Where a robot's track belt turns round the nose of a gear case, small rollers must carry its plain, fabric-faced inner side. They turn on fixed 6 mm stainless pins set 52.7 mm from the belt's turning axis and 30° apart; the belt's inner face runs at 62.7 mm. Each pin leaves 25.5 mm between the case and its head. The belt moves at 0.54 m/s and presses on a roller with about 80 N in steady climbing and 180 N at the peak. Grit gets in, and nobody will grease them. Make forty a year.

With 10 mm between the pin's axis and the belt, the roller is 20 mm in diameter. That leaves 27.3 - 20 = 7.3 mm between neighbours, so grit can fall through.

I make it a plain acetal sleeve running directly on the stainless pin. It needs no grease, and it saves forty sets of small sealed bearings a year. The pin's surface slides at 0.54 x 6 / 20 = 0.16 m/s. Over a 25 mm length the pressure is 80 / (6 x 25) = 0.5 MPa in steady climbing and 1.2 MPa at the peak.

The bore is reamed to 6.1 mm, for 0.1 mm of running clearance. The 25 mm length leaves 0.5 mm of end play. Chamfers of 1 mm at the outer edges keep a sharp corner off the belt's fabric.

CAD program (FreeCAD, mm):

```python
"""Belt roller."""

import FreeCAD as App
import Part
from FreeCAD import Vector

ROLLER_D = 20
ROLLER_LENGTH = 25
ROLLER_BORE = 6.1
ROLLER_SECTION = [(ROLLER_BORE, 0, 0.3), (ROLLER_D, 0, 1), (ROLLER_D, ROLLER_LENGTH, 1), (ROLLER_BORE, ROLLER_LENGTH, 0.3)]


def section(corners):
    """The (radius, z) outline of a turned section, with its chamfers."""
    points, outline = [Vector(c[0] / 2, 0, c[1]) for c in corners], []
    for k, (corner, point) in enumerate(zip(corners, points)):
        for other in (points[k - 1], points[(k + 1) % len(points)]):
            along = other - point
            outline.append(point + along * (corner[2] / along.Length))
    return outline


def turned(corners):
    outline = section(corners)
    half = Part.Face(Part.makePolygon(outline + outline[:1]))
    return half.revolve(Vector(0, 0, 0), Vector(0, 0, 1), 360)


roller = turned(ROLLER_SECTION)

result = roller
Part.show(result)
```
